- Keeps a ball bearing on the lower end of a robot's waist spindle.
- Datum: the spindle's lower end face, on its axis.
- Spindle: 25 mm across, bored 7 mm, with four M2.5 threads on a 17 mm circle.
- Bearing: 25 x 37 x 7 mm, its lower face level with the datum. The inner ring is 28.8 mm across outside and turns with the spindle; the outer ring stands still.
- Below comes a servo disc, 24 mm across, with four 2.7 mm holes on the same circle. The servo's centre screw has a head 5.6 mm wide and 2.4 mm high, which stands above the disc, and is reached through the spindle.
- Load: 15 N upward on the inner ring, when someone lifts the robot by its body.
- One a year.

The servo disc is 24 mm across and the bearing's bore 25 mm, so the disc alone can't hold the ring. A washer between them can. It must reach beyond 25 mm and stay within 28.8 mm, or it would drag on parts that stand still. I make it 28.5 mm, which gives a wide land on the inner ring.

Four 2.7 mm holes let the disc's own screws clamp it to the spindle. The 7 mm hole in the middle passes the centre screw's head and matches the spindle's bore.

At 2 mm thick, 15 N on the overhang past the disc gives less than 1 MPa, so strength isn't the question; flatness is. Aluminium 5052 sheet is flat as bought, and the laser cuts the whole piece. Tumbling removes burrs that would tilt the bearing's ring.

The part in CadQuery (millimetres):

```python
"""Spindle washer. z = 0 is the middle of its thickness; the spindle's lower end face, the brief's datum, is at z = 1."""

import cadquery as cq

THIN_SHEET = 2
CLEAR = {2: 2.2, 2.5: 2.7, 3: 3.2, 4: 4.5}  # clearance holes
STANDARD = {"screw": 3, "circle": 17, "disc_screw": 2.5}  # standard size, 48 x 10 lug holes
SPINDLE_COLLAR = 28.5


def disc_holes(profile, s, count):
    """For the screws of a servo disc, and the head of its centre screw."""
    return (
        profile.circle((2 * s["screw"] + 1) / 2)
        .polarArray(s["circle"] / 2, 0, 360, count)
        .circle(CLEAR[s["disc_screw"]] / 2)
    )


washer = disc_holes(cq.Workplane("XY").circle(SPINDLE_COLLAR / 2), STANDARD, 4).extrude(THIN_SHEET / 2, both=True)

result = washer
```
